Under the lowest tread of a folded steel door sill there is only air, and people step on that tread. This part holds it up from the floor.

- Heights are from the floor, depths from the door leaf's landing face.
- The tread's underside is at 39.5 mm and is flat from depth 30 to 82 mm.
- The room under the sill is 830 mm long.
- Load: 1,000 N from one foot, anywhere along the tread, over a shoe about 90 mm wide.
- It is welded to the sill and coated with the frame.
- Mop water can reach it.
- 2,000 a year, in lengths that follow the door's width.

The load is small, but a channel takes it off centre, so the thickness counts as well as the shape. Under one shoe the upright is squeezed by 1,000 / (90 × 1.5) = 7 MPa in 1.5 mm steel. The flanges bear from the end of their bends, 3.75 mm behind the upright's middle, and that bends it by 1,000 × 3.75 / (90 × 1.5² / 6) = 111 MPa more. DC01 may yield from 140 MPa, so about 119 MPa holds, with little to spare. A foot further back bends the upright more; there the sill's own back, which also stands on the floor, has to take a share, and I have not worked out how much. Alone, with the load at its flange's edge, the upright would see 1,000 × 20 / (90 × 1.5² / 6) = 593 MPa and fold. So before the series a welded sill gets 1,000 N on the back of its tread, through a block 90 mm wide. If it stays bent, the bearer must be folded from 3 mm S235, which carries the whole load even there: 1,000 × 20 / (90 × 3² / 6) + 1,000 / (90 × 3) = 152 MPa, against a yield of 235 MPa.

I use a channel of DC01 sheet, laser-cut and folded twice on the brake. A new length needs no new tooling. Its upright stands at depth 54 mm, close to the middle of the tread. One flange, about 20 mm wide, lies flat under the tread and gives the weld a seat; the other spreads the load on the floor. Both turn the same way, to depth 74 mm, so the upper one stays on the flat part of the tread.

Outside height is 39.5 mm, which fills the space exactly. Length is 780 mm, 25 mm short of the room at each end. It gets its powder coat with the welded frame.

The part in CadQuery (millimetres):

```python
"""Sill bearer. A channel that stands on the floor under the tread.

X runs along the sill, Y up from the leaf's lower edge, which is 28 mm above the floor, and Z is the depth.
"""

import cadquery as cq

LEAF_Z = 28
SHEET = 1.5
BEND_R = 3
WEBS = (18, 32, 46)  # insets of the leaf's three steps
GAP = 5
REBATE = WEBS[0] - GAP  # inset of the frame's first web
BEARER_Y = 54
BEARER_W = 20
BEARER_L = 780
HALF = SHEET / 2

top, foot = REBATE - SHEET - HALF, HALF - LEAF_Z

outer = (
    cq.Workplane("XY", origin=(0, foot - HALF, BEARER_Y - HALF))
    .box(BEARER_L, top - foot + SHEET, BEARER_W + HALF, centered=(True, False, False))
    .edges("|X and <Z")
    .fillet(BEND_R + SHEET)
)

inner = (
    cq.Workplane("XY", origin=(0, foot + HALF, BEARER_Y + HALF))
    .box(BEARER_L, top - foot - SHEET, BEARER_W - HALF, centered=(True, False, False))
    .edges("|X and <Z")
    .fillet(BEND_R)
)

result = outer.cut(inner)
```
